A toy dog's collar covers an infrared receiver and two blue lamps at the foot of its neck. Datum: the floor under the neck post's axis; y aft, z up.

1. It stands in an oval rim on the body, 38.6 wide and 35.6 long, centred at y 2, z 82.4 and sloping 12.5° down to the front.
2. The neck post passes through it. The post's foot is 19.4 x 11.4 up to z 87; above that a 21.6 mm shoulder, up to z 88.4, presses the collar down.
3. The head turns just above, from z 88.5.
4. It clears the lamps, at (±8.5, -8.3) up to z 82.7, and the receiver, which reaches z 84.8 and y -12.1.
5. It passes 465 nm and 940 nm light, yet looks dark when the lamps are off.
6. Yearly need: 100,000.

Light has to pass all round the front, so the whole collar is the window. Clear polycarbonate with a deep blue tint passes the lamps' blue and the infrared, and looks dark over an unlit space. It is also tough enough to be clamped.

The outside tapers from a 37.6 x 34.6 oval, which leaves about 0.5 mm to the rim, to 25.2 x 24.6 under the head. A hollow of similar shape clears the lamps and the receiver. A 0.7 mm upright land at the foot avoids a feather edge.

At the top, a recess takes the post's shoulder, which presses on a ledge 1.1 mm thick. The post thus holds the collar without screws or glue in view. The piece is moulded upward, parted along its sloping foot.

CAD program (CadQuery, mm):

```python
"""Collar window. The origin is on the floor, 42.5 aft of the neck post's axis; y points aft and z up."""

import math
import cadquery as cq

DRAFT = 1.0
COLLAR_Y, COLLAR_Z, COLLAR_TILT, COLLAR_W, COLLAR_L, COLLAR_LAND = -40.5, 82.4, 12.5, 38.4, 35.4, 0.7
COLLAR_GAP = 0.4  # between collar and rim, for its play and its gate's scar
NECK_Y = -42.5
LEDGE_Z = 87
NECK_Z = 88.4
NECK_SHOULDER = 21.6
FOOT_L = 19.4
FOOT_W = 11.4


def slope(degrees):
    return math.tan(math.radians(degrees))


def neck_foot(z, high, grow=0.0):
    w, l = FOOT_L + 2 * grow, FOOT_W + 2 * grow
    narrow = 2 * high * slope(DRAFT)
    return (
        cq.Workplane("XY", origin=(0, NECK_Y, z))
        .rect(w, l)
        .workplane(offset=-high)
        .rect(w - narrow, l - narrow)
        .loft()
        .edges("not (<Z or >Z)")
        .fillet(FOOT_W / 2 + grow - 0.2)
    )


def collar_plane(drop=0.0, lift=0.0):
    tilted = cq.Location((0, COLLAR_Y, COLLAR_Z + lift), (COLLAR_TILT, 0, 0))
    return cq.Plane(tilted * cq.Location((0, 0, -drop)))


def collar_room():
    return (
        cq.Workplane(collar_plane(0.05))
        .moveTo(0, -0.9)
        .ellipse(COLLAR_W / 2 - 1.9, COLLAR_L / 2 - 2.5)
        .copyWorkplane(cq.Workplane("XY", origin=(0, NECK_Y, LEDGE_Z - 1.1)))
        .ellipse(12.2, 11.4)
        .loft()
    )


shoulder_r = (NECK_SHOULDER + 0.3) / 2
shoulder = cq.Solid.makeCone(shoulder_r, shoulder_r + 2 * slope(2), 2, cq.Vector(0, NECK_Y, LEDGE_Z))

collar = (
    cq.Workplane(collar_plane())
    .ellipse(COLLAR_W / 2 - COLLAR_GAP, COLLAR_L / 2 - COLLAR_GAP)
    .copyWorkplane(cq.Workplane(collar_plane(lift=COLLAR_LAND)))  # a land in place of a feather edge
    .ellipse(COLLAR_W / 2 - COLLAR_GAP - 0.1, COLLAR_L / 2 - COLLAR_GAP - 0.1)
    .copyWorkplane(cq.Workplane("XY", origin=(0, NECK_Y, NECK_Z - 0.1)))
    .ellipse(12.6, 12.3)
    .loft(ruled=True)
    .cut(collar_room())
    .cut(cq.Workplane(obj=shoulder))
    .cut(neck_foot(LEDGE_Z + 0.5, 3, 0.15))
)

result = collar
```
